One flat part closes the electronics box of an underwater scooter and also cools it: power transistors shed about 12 W into its dry face through soft pads at x ±11 and ±20, and sea water touches the other. The box's mouth is 50 × 54 mm, with an O-ring 2.6 mm outside its edge and a flange that reaches x ±30.5 and y ±38. Its 2.9 mm screws stand at x ±23.5, y ±33.2, measured from the centre. A battery socket seals against the wet face with an O-ring of 32 mm bore. Two towers of the socket, 6.4 mm thick at x ±5, pass through to the dry side, and two more 2.9 mm screws hold it at y ±13.5. The pressure at 30 m is 0.3 MPa. Make 10,000 a year.

Heat has to cross the part and salt water stays on one side of it, which points to aluminium. 5052-H32 resists the sea well, and black anodising protects it further.

A 3 mm sheet is enough. Over the 52 mm mean span the pressure gives 0.29 × 0.3 × 52²/3² = 26 MPa, roughly doubled at the edge of the central hole, against a yield near 190 MPa. The part stays flat, so both O-rings bear on plain sheet and stamping can make it: holes first, then the blank.

The outline follows the flange, with a rounded corner round each screw. The 18 mm central hole clears the two towers, which together span 16.4 mm, by 0.8 mm at each end. All six screw holes are 3.3 mm. The two for the socket lie inside its O-ring, so they need no seals of their own.

The part in CadQuery (millimetres):

```python
"""Heat plate. The housing's lid: the transistors bear on one face, the water on the other."""

import cadquery as cq

SIDES = (1, -1)  # left, right
CLEAR = {2.2: 2.5, 2.9: 3.3, 3: 3.4, 3.5: 4.1}
PLATE = (45, 48)
ROOM = (25, 27)
FLANGE_OUT = 5.5
EARS = [(s * 23.5, t * 33.2) for s in SIDES for t in SIDES]
EAR_R = 4.8
BOARD_SCREW_Y = 13.5
PLATE_HOLE = 18


def both(half):
    """A whole outline from its half on +x."""
    return [*half, *[(-x, y) for x, y in reversed(half) if x]]


def plate_outline():
    """Of the heat plate and of the housing's flange: a screw stands at each corner."""
    side, (x, y) = ROOM[0] + FLANGE_OUT, (v + EAR_R for v in EARS[0])
    return both([(x - 0.5, -y), (side, -ROOM[1] + 7), (side, ROOM[1] - 7), (x - 0.5, y)])


plate = (
    cq.Workplane("XY")
    .polyline(plate_outline())
    .close()
    .extrude(PLATE[1] - PLATE[0])
    .edges("|Z and (>Y or <Y)")
    .fillet(EAR_R)
    .edges("|Z and (>X or <X)")
    .fillet(20)
    .faces(">Z")
    .workplane(origin=(0, 0, 0))
    .hole(PLATE_HOLE)
    .pushPoints([(0, s * BOARD_SCREW_Y) for s in SIDES] + EARS)
    .hole(CLEAR[2.9])
)

result = plate
```
